This disc joins a robot joint's gear to the next link, passing 84 N m rated and 194 N m peak, indoors, 500 a year. Measured back from the link face, the gear's 94 mm output ring starts at 8.5 mm, with a 71.96 mm centring boss 4.5 mm ahead of it. Fast-turning gear parts begin at 4.0 mm, and a rotating collar of 28 mm bore at 7.5 mm. On an 87 mm circle, bearing threads start at 13.5 mm: eight M3 every 45 degrees from zero, and sixteen M4 for the link's screws at 11.25 degrees to each side of those. Two 4 mm pins stand 3.5 mm out of the gear ring at 22.5 and 202.5 degrees, and the link has pins at the same places. The link registers on 95 mm. A cable tube, 22.5 mm outside and 20 mm inside, must be fixed square in the centre.

The link screws pass right through to steel threads, so the disc is a clamped spacer and 6061 aluminium is enough. It is turned from bar in two chuckings.

A 72 mm recess fits the gear's boss with 0.04 mm of play and does the centring. Its floor leaves a 3.3 mm web, 0.7 mm clear of the turning gear. The pins only set the angle, so their rear holes are radial slots, 4.1 by 4.7 mm and 4 mm deep, which cannot fight the boss. Ahead of them the holes stay round for the link's pins.

Eight 6 mm counterbores sink the M3 heads below the link face. They leave 1.0 mm to the rim, the thinnest wall. A 27 mm boss lengthens the tube's glue joint to 6.7 mm and clears the rotating collar by 0.5 mm all round. The face is raised 0.2 mm inside 80 mm.

CAD program (CadQuery, mm):

```python
"""Output disc."""

import math
import cadquery as cq

BORE = 20
GLUE_GAP = 0.05
EDGE = 0.3
LEAD_IN = 0.5
CLEARANCE = {2.5: 2.9, 3: 3.4, 4: 4.3}  # ISO 273
MOUTH = 0.2  # countersink at a hole's mouth
DOWEL_FLOAT = 0.6  # where a pilot centres a piece, its dowels only clock it: they lie in radial slots, so much longer than wide


def spaced(count, *firsts):
    """Angles of one or more even patterns."""
    return sorted((first + k * 360 / count) % 360 for first in firsts for k in range(count))


def on_circle(diameter, angles):
    return [(diameter / 2 * math.cos(math.radians(a)), diameter / 2 * math.sin(math.radians(a))) for a in angles]


DISC_D, DISC_T = 95, 8.5
DISC_CROWN_D, DISC_CROWN = 80, 0.2
DISC_MOUTH = 1.2
DISC_RECESS_D = 72
DISC_WEB = 3.3
DISC_HUB_D, DISC_HUB = 27, 1.5
DISC_PCD = 87
DISC_SCREWS = spaced(8, 0)
DISC_LINK_HOLES = spaced(8, -11.25, 11.25)  # for the next link's M4 screws
DISC_DOWELS = spaced(2, 22.5)
DISC_DOWEL_D = 4
DISC_SLOT_W, DISC_SLOT = 4.1, 4  # the dowels' slots in the rear face; ahead of them the holes are round, for the next link's pins
COUNTERBORE_D, DISC_SEAT = 6, 3.4
Z_TUBE = 3.3
TUBE_D = 22.5

DISC_REAR = DISC_T + DISC_HUB
TUBE_R = (TUBE_D + GLUE_GAP) / 2
DISC_SHAPE = [
    # outside, front to rear
    (DISC_CROWN_D / 2 - DISC_CROWN, 0),
    (DISC_CROWN_D / 2, DISC_CROWN),
    (DISC_D / 2 - LEAD_IN, DISC_CROWN),
    (DISC_D / 2, DISC_CROWN + LEAD_IN),
    (DISC_D / 2, DISC_T - EDGE),
    (DISC_D / 2 - EDGE, DISC_T),
    # recess and hub
    (DISC_RECESS_D / 2, DISC_T),
    (DISC_RECESS_D / 2, DISC_WEB),
    (DISC_HUB_D / 2, DISC_WEB),
    (DISC_HUB_D / 2, DISC_REAR - EDGE),
    (DISC_HUB_D / 2 - EDGE, DISC_REAR),
    # inside, rear to front
    (TUBE_R + LEAD_IN, DISC_REAR),
    (TUBE_R, DISC_REAR - LEAD_IN),
    (TUBE_R, Z_TUBE),
    (BORE / 2, Z_TUBE),
    (BORE / 2, DISC_MOUTH),
    (BORE / 2 + DISC_MOUTH, 0),
]


def from_front(pcd, angles):
    """Hole centres as seen from the front, where angles run the other way."""
    return on_circle(pcd, [-a for a in angles])


# Radial slots with their middles on the hole circle
dowel_slots = (
    cq.Workplane("XY", origin=(0, 0, DISC_T))
    .polarArray(DISC_PCD / 2, DISC_DOWELS[0], 360, len(DISC_DOWELS))
    .slot2D(DISC_SLOT_W + DOWEL_FLOAT, DISC_SLOT_W)
    .extrude(-DISC_SLOT)
)

disc = (
    cq.Workplane("XZ")
    .polyline(DISC_SHAPE)
    .close()
    .revolve(360, (0, 0, 0), (0, 1, 0))
    .cut(dowel_slots)
)

# Edges of the recess and the slots in the rear face
disc = (
    disc.faces("|Z")
    .faces(">Z[-2]")
    .edges()
    .filter(lambda e: e.BoundingBox().xmax < DISC_D / 2 - 2 * EDGE)
    .chamfer(EDGE)
)

front = cq.Workplane(cq.Plane(origin=(0, 0, DISC_CROWN), xDir=(1, 0, 0), normal=(0, 0, -1)))
disc = (
    disc.copyWorkplane(front)
    .pushPoints(from_front(DISC_PCD, DISC_LINK_HOLES))
    .cskHole(CLEARANCE[4], CLEARANCE[4] + 2 * 0.1, 90)
    .pushPoints(from_front(DISC_PCD, DISC_DOWELS))
    .cskHole(DISC_DOWEL_D, DISC_DOWEL_D + 2 * 0.1, 90)
    .pushPoints(from_front(DISC_PCD, DISC_SCREWS))
    .cskHole(CLEARANCE[3], COUNTERBORE_D + 2 * MOUTH, 90)
    .pushPoints(from_front(DISC_PCD, DISC_SCREWS))
    .hole(COUNTERBORE_D, DISC_SEAT - DISC_CROWN)
)

result = disc
```
